Design the panel that closes the lower rear of a tracked pool robot. Datum: x from the centre line, y back from the robot's middle, z up from the floor, in mm.

1. The robot rolls from floor to wall on tracks of radius 71 about the line y 142, z 71. The panel must never touch either surface.
2. It fits between side plates at x ±140.
3. The chassis wall behind it stands at about y 180 and slopes forward below z 42.
4. Two chassis bosses face down at z 23, at x ±124, y 165, for 3.9 mm thread-forming screws.
5. The hull's lower edge is at z 102, rising beyond x ±121 to z 122 at the sides, with its inner face at y 201. The panel's top edge must be hidden and held there without screws.
6. Water behind the panel must run out when the robot is lifted.
7. Sun and chlorinated water. 30,000 a year.

Since the tracks roll at radius 71, I make the panel a part of a drum of radius 66 about the same line. That leaves 5 mm to floor or wall at every angle of the climb.

ASA stands the sun, and injection moulding gives the curved skin, 2.5 mm thick, in one shot. The piece pulls out backward. It is 279.4 mm wide, which leaves 0.3 mm at each side plate.

The top runs up to about z 124, which is 22 mm behind the hull's edge in the middle and 2 mm at the sides, and is trapped between hull and chassis. Two screws through 4.4 mm holes in the flat underside are then enough. Those holes stand across the pull and need a slide.

Three slots of about 26 by 4.5 mm, low in the back at z 27.5, let the water out. The outer face has a stepped recess with three raised pads.

The model, in build123d:

```python
"""Rear cover."""

import math
from functools import cache
from build123d import *

X, Y, Z = Vector(1, 0, 0), Vector(0, 1, 0), Vector(0, 0, 1)
SIDES = (1, -1)  # left, right
DRAFT = 0.012  # 0.7 degrees, as a slope
WALL = 2.5
CLEAR = 4.4
TUB_HALF, AXLE_Y, AXLE_Z = 140, 142, 71
TUB_REAR = 180
REAR_COVER_SCREWS = [(s * 124, 165) for s in SIDES]
REAR_COVER_R, RECESS_R, PAD_R, KEEL_Z = 66, 60, 63.5, 20.5
REAR_COVER_EDGE, REAR_COVER_TOP = TUB_REAR + 1.5, 124.4  # under the shell
RECESS, RECESS_BORDER = (((104, -20), (58, 40, 16)), ((136, -20), (73, 86, 26))), (5, 0.6)  # near and far outline; width and depth of the step round it


def polygon(points, at=Plane.XY):
    """A face through (u, v) or (u, v, corner radius)."""
    spots, edges = [Vector(p[0], p[1]) for p in points], []
    corners = []
    for k, p in enumerate(spots):
        r = points[k][2] if len(points[k]) > 2 else 0
        a, b = (spots[k - 1] - p).normalized(), (spots[(k + 1) % len(spots)] - p).normalized()
        half = math.radians(a.get_angle(b)) / 2
        corners.append((p + a * (r / math.tan(half)), p + (a + b).normalized() * (r / math.sin(half) - r), p + b * (r / math.tan(half))) if r else (p,))
    for corner, following in zip(corners, corners[1:] + corners[:1]):
        if len(corner) == 3:
            edges.append(Edge.make_three_point_arc(*corner))
        edges.append(Edge.make_line(corner[-1], following[0]))
    return at * Face(Wire(edges))


def inset(points, by):
    """The same outline, moved inward all round."""
    spots, out = [Vector(p[0], p[1]) for p in points], []
    hand = math.copysign(1, sum(a.cross(b).Z for a, b in zip(spots, spots[1:] + spots[:1])))
    for k, p in enumerate(spots):
        a, b = (p - spots[k - 1]).normalized(), (spots[(k + 1) % len(spots)] - p).normalized()
        q = p + (Z.cross(a) + Z.cross(b)) * (hand * by / (1 + a.dot(b)))
        r = points[k][2] if len(points[k]) > 2 else 0
        out.append((q.X, q.Y, max(r - by * math.copysign(1, hand * a.cross(b).Z), 0.4) if r else 0))
    return out


def both(half):
    """A whole outline from its half at +u."""
    return [*half, *[(-p[0], *p[1:]) for p in reversed(half)]]


def oblong(w, h, r=0, u=0, v=0):
    return [(u + a * w / 2, v + b * h / 2, r) for a, b in ((-1, -1), (1, -1), (1, 1), (-1, 1))]


def level(axis, at):
    """The sketch plane square to an axis: (x, y) across z, (y, z) across x, (x, z) across y."""
    return {"z": Plane.XY.offset(at), "x": Plane.YZ.offset(at), "y": Plane.XZ.offset(-at)}[axis]


def sketch(points, axis, at, inward=0):
    return polygon(inset(points, inward), level(axis, at))


def drafted(points, axis, start, end, inward, slope):
    """Both ends of a drafted body: its outline starts `inward` inside itself and closes in by `slope`."""
    return [sketch(points, axis, start, inward), sketch(points, axis, end, inward + slope * abs(end - start))]


def prism(points, axis, start, end, inward=0, slope=0):
    if slope:
        return Solid.make_loft([face.outer_wire() for face in drafted(points, axis, start, end, inward, slope)], ruled=True)
    return Solid.extrude(sketch(points, axis, start, inward), {"x": X, "y": Y, "z": Z}[axis] * (end - start))


def brick(x0, x1, y0, y1, z0, z1):
    return Solid.make_box(abs(x1 - x0), abs(y1 - y0), abs(z1 - z0), Plane((min(x0, x1), min(y0, y1), min(z0, z1))))


def rod(at, way, long, d, slope=0):
    """A round of diameter d at its start, which closes in by `slope`."""
    plane = Plane(Vector(at), z_dir=way)
    return Solid.make_cone(d / 2, d / 2 - slope * long, long, plane) if slope else Solid.make_cylinder(d / 2, long, plane)


def one(shape):
    return max(Compound(shape).solids() if isinstance(shape, list) else shape.solids(), key=lambda s: s.volume)


def barrel(r):
    return rod((-150, AXLE_Y, AXLE_Z), X, 300, 2 * r)


def flared(near, far, inward):
    """A body that draws out of the rear cover backward."""
    return Solid.make_loft([polygon(inset(p, inward), level("y", y)).outer_wire() for p, y in ((near, 140), (far, 215))], ruled=True)


@cache
def rear_cover_skin(inward):
    recess = flared(*map(both, RECESS), RECESS_BORDER[0] - inward * 1.2) - barrel(RECESS_R - inward)
    pads = [flared([(1.5 * u - 23, 0), (1.5 * u + 23, 0), (u + 21, 72, 9), (u - 21, 72, 9)], [(1.25 * u - 14, 0), (1.25 * u + 14, 0), (u + 12, 52, 6), (u - 12, 52, 6)], inward) & barrel(PAD_R - inward) for u in (-47, 0, 47)]
    keel = prism([(100, KEEL_Z + inward - 65 * DRAFT), (220, KEEL_Z + inward + 55 * DRAFT), (220, 150), (100, 150)], "x", -149, 149)
    return one((barrel(REAR_COVER_R - inward) - (recess - pads)) & keel)


@cache
def make_rear_cover():
    with BuildPart() as cover:
        add(rear_cover_skin(0))
        for r in (REAR_COVER_R, PAD_R, RECESS_R):
            rims = [e for e in rear_cover_skin(0).edges() if abs(math.hypot(e.center().Y - AXLE_Y, e.center().Z - AXLE_Z) - r) < 0.05 and abs(e.center().X) < 135 and e.center().Y > 150 and KEEL_Z + 2 < e.center().Z < 100]
            fillet([e for e in cover.edges() if any((e.center() - rim.center()).length < 0.8 for rim in rims)], 1.5)
        add([rear_cover_skin(WALL), one(flared(*map(both, RECESS), 0) - barrel(REAR_COVER_R - RECESS_BORDER[1]))], mode=Mode.SUBTRACT)
        extrude(sketch([(156, 0), (220, 0), (220, 140), (REAR_COVER_EDGE, 140), (REAR_COVER_EDGE, AXLE_Z), (156, AXLE_Z)], "x", -TUB_HALF + 0.3), 2 * TUB_HALF - 0.6, X, mode=Mode.INTERSECT)
        add(brick(-6, 6, REAR_COVER_EDGE, REAR_COVER_EDGE + 2.5, REAR_COVER_TOP - 3, REAR_COVER_TOP))  # land for the gate
        add([prism(oblong(26, 4.6, 1.5, u, 27.5), "y", 160, 215, -0.3, DRAFT) for u in (-58, 0, 58)], mode=Mode.SUBTRACT)  # drain slots
        with Locations(*REAR_COVER_SCREWS):
            add(rod(Z * (KEEL_Z - 2), Z, 7, CLEAR), mode=Mode.SUBTRACT)
    return cover.part


result = make_rear_cover()
```
